Customers clamp their exhaust hose to this stub on the front of a vacuum pump. It screws into the aluminium oil case, and we need 3,000 a year.

From the case's front face inward there is a counterbore of 27 mm, 1.5 mm deep, then an M24 × 1.5 thread right through the wall. An O-ring of 22 × 2 mm goes into the counterbore.

Outward, the stub ends in a DN25 KF flange: rim 40 mm across and 3 mm thick, its back sloping at 15°, with a recess 26.2 mm wide and 2.5 mm deep for the centring ring. A standard clamp must close behind the rim. The flange's face may stand up to 37 mm from the case, level with the pump's cowl.

Warm air with traces of oil and solvent passes at up to 50 m³/h. The case is built for 0.5 bar gauge. The stub is tightened from the front, and no tool may mark the sealing rim.

Everything outside the stub is round and needed by the clamp, so the tool goes inside. A 17 mm hexagon key fits a socket 11.5 mm deep under the recess. The bore is 17 mm as well and the socket 17.1 mm across flats, so the broach cuts the six corners and skims just 0.05 mm from the bore at the middle of each flat.

That bore is narrower than the hose but wide enough. The gas runs at 0.0138 m³/s / 227 mm² = 61 m/s, whose dynamic pressure is about 22 mbar, little beside 500. It also leaves 2.3 mm of wall at the thread's relief, the thinnest place.

The stub is turned from 6061-T6 bar, since every other surface is round and the flange needs a smooth, true face. The aluminium needs no paint in this gas.

A 30 mm collar seats on the case outside the counterbore and squeezes the O-ring from 2 to 1.5 mm. The ring lies round the thread's relief. At 23.5 mm length there are 17 mm of neck between collar and rim for the clamp, and the face stays behind the cowl.

CAD program (build123d, mm):

```python
"""Exhaust stub."""

import math
from build123d import *

X, Y, Z = Vector(1, 0, 0), Vector(0, 1, 0), Vector(0, 0, 1)
CUT = Mode.SUBTRACT
UPRIGHT = (Align.CENTER, Align.CENTER, Align.MIN)


def slope(angle):
    return math.tan(math.radians(angle))


KF_R, KF_RIM, KF_RECESS_R, KF_RECESS, KF_TUBE_R = 20, 3, 13.1, 2.5, 14
KF_ROOT = KF_RIM + (KF_R - KF_TUBE_R) * slope(15)
STUB_L, STUB_COLLAR_R, STUB_COLLAR = 23.5, 15, 2
STUB_THREAD, STUB_SCREW, STUB_BORE, STUB_SOCKET = 24, 14, 17, 14  # a hexagon key in its mouth tightens it


def on(point, way):
    """The place whose z axis points along way."""
    return Plane(point, x_dir=Y if abs(Vector(way).X) > 0.01 else X, z_dir=way).location


def rod(at, along, d, length, mode=Mode.ADD):
    with Locations(on(at, along)):
        Cylinder(d / 2, length, align=UPRIGHT, mode=mode)


def turned(profile):
    with BuildPart() as part:
        with BuildSketch(Plane.XZ):
            Polygon(*profile, align=None)
        revolve(axis=Axis.Z)
    return part.part


def kf_rim(face):
    return [(KF_R, face), (KF_R, face - KF_RIM), (KF_TUBE_R, face - KF_ROOT)]


def kf_recess(face):
    return [(KF_RECESS_R, face), (KF_RECESS_R, face - KF_RECESS)]


def screw_end(d, pitch, length):
    """A thread under z = 0, from its chamfered tip to its relief."""
    r, root, relief = d / 2, d / 2 - 0.8 * pitch, math.ceil(2 * pitch)
    return [(root, -length), (r, 0.8 * pitch - length), (r, -relief), (root, -relief), (root, 0)]


STUB_PROFILE = [*screw_end(STUB_THREAD, 1.5, STUB_SCREW), (STUB_COLLAR_R, 0), (STUB_COLLAR_R, STUB_COLLAR), (KF_TUBE_R, STUB_COLLAR),
                *reversed(kf_rim(STUB_L))]


def hexagon(flats, z0, z1, mode=Mode.ADD):
    with BuildSketch(Plane.XY.offset(z0)) as section:
        RegularPolygon(flats / 2, 6, major_radius=False)
    extrude(section.sketch, z1 - z0, mode=mode)


with BuildPart() as part:
    add(turned([(0, -STUB_SCREW), *STUB_PROFILE, *kf_recess(STUB_L), (0, STUB_L - KF_RECESS)]))
    rod((0, 0, STUB_L), -Z, STUB_BORE, STUB_L + STUB_SCREW, CUT)
    hexagon(STUB_BORE + 0.1, STUB_L - STUB_SOCKET, STUB_L, CUT)

result = part.part
```
